- Lifts one corner of a toy quadcopter; turns anticlockwise seen from above.
- Datum: rotor axis and the flange on which the hub sits.
- Drive post above the flange: 3.9 mm across, 7.35 high, 0.6 degrees of taper, with a flat 1.5 mm from the axis. A 1.1 mm cross hole runs parallel to the flat at 5.35 mm, for a 1.4 x 4 mm tapping screw.
- Motor hood: reaches 19 mm from the axis on one side, top at 2.65 mm.
- Guard rim: inner radius 77.3 mm, top at 7 mm.
- Duty: 0.31 N of lift at 4,600 rpm for 3.4 mN m; peaks of 0.55 N at 6,100 rpm.
- It hits furniture, and owners replace it with a small screwdriver.
- Quantity: 200,000 a year, plus spares.

Lift for little power calls for a large, slow disc. I take 135 mm, which leaves nearly 10 mm to the guard's rim. Two blades keep the mould simple.

Polypropylene survives knocks that would snap a stiffer plastic. It also has to fill a long thin blade, so the section stays 0.9 mm thick near the hub and 0.8 at the tip, with a round nose and a thinner, bevelled tail. The chord is about 17 mm at its widest and 13 at the tip. The blade angle falls from 18 to 11 degrees between them, because the tip moves faster. The widest part dips lowest, and it passes about 2 mm over the motor hood.

The hub is 6.2 mm across at its foot and closed on top. Its socket copies the post with 0.05 mm of play all round, so the flat carries the torque. The cross screw holds the lift, with its head on a flat spot face.

The model, in CadQuery:

```python
"""Propeller CCW. The rotor axis is z; heights count from the floor under the craft, so the flange lies at z = 90.15."""

import math
import cadquery as cq

DRAFT = 1
SLOPE = math.tan(math.radians(DRAFT))
PLAY = 0.1
CLEAR_D = 1.6
WELL_D = 3
COLLAR_TOP = 85.6
END_FLOAT = 0.5
SLEEVE_L = 3
SLEEVE_Z = COLLAR_TOP + END_FLOAT / 2
ADAPTER_Z = SLEEVE_Z + SLEEVE_L
ADAPTER_D = 3.9
ADAPTER_FLAT = 1.5
FLANGE_H = 1.3
PROP_D, PROP_Z = 135, 100.4
BLADE_EDGE = [(-PROP_D / 2, 6.4), (-6, 5.5), (6, 5.5), (14.5, 11.3), (PROP_D / 2, 6.4)]  # one long edge: it leads on one blade and trails on the other
BLADE_ROOT_ANGLE, BLADE_TIP_ANGLE, BLADE_CAMBER, BLADE_BLEND = 20, 11, 0.05, 9
BLADE_ROOT_T, BLADE_TIP_T, BLADE_CORNER = 0.9, 0.8, 2.5
AEROFOIL = [(0, 0.75), (0.1, 0.96), (0.3, 1), (0.5, 0.98), (0.7, 0.97), (0.9, 0.92), (1, 0.5)]  # shares of chord and thickness: full enough to fill, then bevelled to the tail
BLADE_STEP, BLADE_STEPS = 2.8, 25
HUB_D, HUB_Z = 6.2, ADAPTER_Z + FLANGE_H
CROSS_Z, CROSS_SEAT, SOCKET_TOP = 95.5, 2.9, PROP_Z - 0.6


def turned(points):
    """A solid turned about z from its (radius, height) corners."""
    return cq.Workplane("XZ").polyline(points).close().revolve(360, (0, 0, 0), (0, 1, 0))


def pin(d, tip, root, slope=SLOPE):
    """A drafted boss or hole along z: d across at the height tip, wider toward the height root."""
    return turned([(0, tip), (d / 2, tip), (d / 2 + slope * abs(root - tip), root), (0, root)])


def rod_y(d, x, z, y0, y1):
    return cq.Workplane("XZ", origin=(x, y0, z)).circle(d / 2).extrude(y0 - y1)


def height(profile, r):
    (r0, z0), (r1, z1) = next((pair for pair in zip(profile, profile[1:]) if r <= pair[1][0]), profile[-2:])
    return z0 + (z1 - z0) * (r - r0) / (r1 - r0)


def flatted_post(more, top):
    """The adapter's post, or with play added the propeller's seat on it."""
    r, flat = ADAPTER_D / 2 + more, ADAPTER_FLAT + more
    y = math.sqrt(r**2 - flat**2)
    return (
        cq.Workplane("XY", origin=(0, 0, HUB_Z))
        .moveTo(flat, y)
        .threePointArc((-r, 0), (flat, -y))
        .close()
        .extrude(top - HUB_Z, taper=DRAFT * 0.6)
    )


def blade_edge(x):
    """How far one long edge lies from the blade's axis, with its corners rounded."""
    near = [(height(BLADE_EDGE, x + step * BLADE_STEP / 2), 3 - abs(step)) for step in range(-2, 3)]
    return sum(y * weight for y, weight in near) / sum(weight for _, weight in near)


def blade_line(x, hand):
    """The middle line across a propeller at x, from its edge on the -y side, with the thickness at each point.
    The leading edges run level with the hub; pitch, camber and the thin tail grow from nothing there."""
    grown, span = math.tanh((x / BLADE_BLEND) ** 2), abs(x) / (PROP_D / 2)
    nose, tail = blade_edge(-abs(x)), -blade_edge(abs(x))
    pitch = math.tan(math.radians(BLADE_ROOT_ANGLE + (BLADE_TIP_ANGLE - BLADE_ROOT_ANGLE) * span))
    thick, chord, ahead = BLADE_ROOT_T + (BLADE_TIP_T - BLADE_ROOT_T) * span, nose - tail, hand if x >= 0 else -hand
    line = [
        (
            cq.Vector(x, ahead * (nose - chord * u), PROP_Z + grown * chord * u * (4 * BLADE_CAMBER * (1 - u) - pitch)),
            thick * (grown * t + (1 - grown) * max(t, twin)),
        )
        for (u, t), (_, twin) in zip(AEROFOIL, AEROFOIL[::-1])
    ]
    return line[::-ahead]


def blade_section(x, hand):
    """An aerofoil with a round nose and a thin, rounded tail."""
    line = blade_line(x, hand)
    ends = [line[0][0], line[-1][0]]
    for end, inner in ((0, 1), (-1, -2)):
        point, t = line[end]
        line[end] = (point + (line[inner][0] - point).normalized() * (0.4 * t), t)
    top, under = ([p + cq.Vector(0, 0, s * t / 2) for p, t in line] for s in (1, -1))
    shares = [u for u, _ in AEROFOIL]
    return cq.Wire.assembleEdges([
        cq.Edge.makeSpline(top, parameters=shares),
        cq.Edge.makeThreePointArc(top[-1], ends[1], under[-1]),
        cq.Edge.makeSpline(under[::-1], parameters=shares),
        cq.Edge.makeThreePointArc(under[0], ends[0], top[0]),
    ])


def hub_cross_hole(reach=HUB_D):
    """The cross screw's hole and its spot face."""
    return rod_y(CLEAR_D, 0, CROSS_Z, 0, CROSS_SEAT).union(rod_y(WELL_D, 0, CROSS_Z, CROSS_SEAT, reach))


hand = 1

blades = cq.Solid.makeLoft([blade_section(BLADE_STEP * k, hand) for k in range(-BLADE_STEPS, BLADE_STEPS + 1)])

# The tips, with round corners
tip, half = BLADE_EDGE[-1][0], BLADE_EDGE[-1][1] - 0.5
plan = (
    cq.Workplane("XY", origin=(0, 0, HUB_Z))
    .polyline([(s * x, s * y) for s in (1, -1) for x, y in ((tip - 20, -half - 7), (tip, -half), (tip, half), (tip - 20, half + 7))])
    .close()
    .extrude(2 * (PROP_Z - HUB_Z))
    .edges("|Z")
    .fillet(BLADE_CORNER)
)

result = (
    cq.Workplane(obj=blades)
    .intersect(plan)
    .union(pin(HUB_D, HUB_Z, PROP_Z))
    .cut(flatted_post(PLAY / 2, SOCKET_TOP))
    .cut(hub_cross_hole())
    .cut(pin(ADAPTER_D - 0.2, HUB_Z + 0.5, HUB_Z, 0.8))
)
```
